- Closes the open side of a hollow, L-shaped camera arm on a drone, in which the camera's leads lie.
- Datum: pan axis at x = 0, z = 0 at the pan motor's face; the arm's open rim lies in one flat plane.
- Corners of the outline that the rim follows (x, z): (−18.2, −0.5), (−93, −0.5) with a 34 mm radius, (−91, −66.8), (−83.5, −66.8), (−80, −12) with a 22 mm radius, (−18.2, −8).
- The channel's edge runs 1.5 mm inside that outline. Along the arm's sides, draft sets the rim's outer edge up to 0.22 mm inside it, the most along the straight top.
- Round motor housings stand just beyond both ends.
- It carries no load, but must come off and go back when leads are changed.
- Rain, sun, −20 to 50 °C. 20,000 a year.

With no load to carry, the cover is a thin lid that follows the arm's outline. PC-ABS, 1.3 mm thick, is stiff enough over a channel that is nowhere wider than 8 mm, and light on a moving arm.

The edge stays 0.5 mm inside the outline, which keeps it from standing proud, where it would catch. Along the arm's straight top that is 0.28 mm inside the rim's own edge; the cover's play takes 0.1 mm of it and leaves 0.18 mm for tolerances. An edge only 0.25 mm inside the outline could be pushed 0.07 mm out, before any tolerance. The lid's outer face is bevelled by about 0.7 mm, which softens the edge and gives the mould its draft.

Underneath, a flat pad 0.5 mm deep drops into the channel with 0.1 mm to spare and locates the cover. That leaves a ledge of 1.1 mm all round, which takes adhesive tape. Screws would need bosses in a channel that the leads fill, and a taped cover can be peeled off for service.

It has no undercuts, so a plain two-plate mould makes it.

CAD program (FreeCAD, mm):

```python
"""Pan arm cover. x and y here are the brief's x and z; z = 0 on the arm's rim, and z runs outward from the channel."""

import math
import FreeCAD as App
import Part
from FreeCAD import Vector

DRIVE_D = 36
CAP_T = 1.3
BEAM_WALL = 1.3
ROLL_X = -83
ROLL_DROP = 85
PAN_BEAM = [(-15, -0.5), (ROLL_X - 10, -0.5, 34), (ROLL_X - 8, 15 - ROLL_DROP), (ROLL_X - 0.5, 15 - ROLL_DROP), (ROLL_X + 3, -12, 22), (-15, -8)]


def sketch(corners, height=0, inset=0):
    """A wire along corners (x, y) or (x, y, radius). inset moves every edge inward."""
    points = [Vector(c[0], c[1], height) for c in corners]
    hand = math.copysign(1, sum(a.cross(b).z for a, b in zip(points, points[1:] + points[:1])))
    turns = []
    for k, corner in enumerate(corners):
        come = (points[k] - points[k - 1]).normalize()
        go = (points[(k + 1) % len(points)] - points[k]).normalize()
        bend = math.atan2(come.cross(go).z, come.dot(go))
        left = Vector(0, 0, 1).cross(come + go).normalize()
        tip = points[k] + left * (hand * inset / math.cos(bend / 2))
        if len(corner) > 2 and corner[2]:
            radius = max(corner[2] - inset * hand * math.copysign(1, bend), min(corner[2], 0.5))
            run = radius * abs(math.tan(bend / 2))
            turns.append([tip - come * run, tip + left * math.copysign(radius / math.cos(bend / 2) - radius, bend), tip + go * run])
        else:
            turns.append([tip])
    edges = []
    for turn, following in zip(turns, turns[1:] + turns[:1]):
        if len(turn) == 3:
            edges.append(Part.Arc(*turn).toShape())
        if (following[0] - turn[-1]).Length > 1e-5:
            edges.append(Part.LineSegment(turn[-1], following[0]).toShape())
    return Part.Wire(edges)


def layers(corners, levels):
    """Lofts an outline through levels (height, inset): walls with draft, steps and bevels."""
    return Part.makeLoft([sketch(corners, height, inset) for height, inset in levels], True, True)


def shortened(outline, cups, by):
    """A beam's outline with its ends drawn back from the cups."""
    def moved(corner):
        offsets = [Vector(corner[0] - x, corner[1] - y, 0) for x, y in cups]
        near = [v for v in offsets if v.Length < DRIVE_D / 2 + 2]
        if not near:
            return corner
        if abs(near[0].x) > abs(near[0].y):
            return (corner[0] + math.copysign(by, near[0].x), corner[1])
        return (corner[0], corner[1] + math.copysign(by, near[0].y))
    return [moved(corner) for corner in outline]


PAN_CHANNEL = shortened(PAN_BEAM, [(0, 0), (ROLL_X, -ROLL_DROP)], 3.2)
outline = PAN_CHANNEL

cover = layers(outline, [(0, 0.5), (0.6, 0.53), (CAP_T, 1.25)])  # clears the rim's edge, up to 0.22 inside the outline, by more than the pad's play
cover = cover.fuse(layers(outline, [(0, BEAM_WALL + 0.3), (-0.5, BEAM_WALL + 0.4)]))

result = cover
Part.show(result)
```
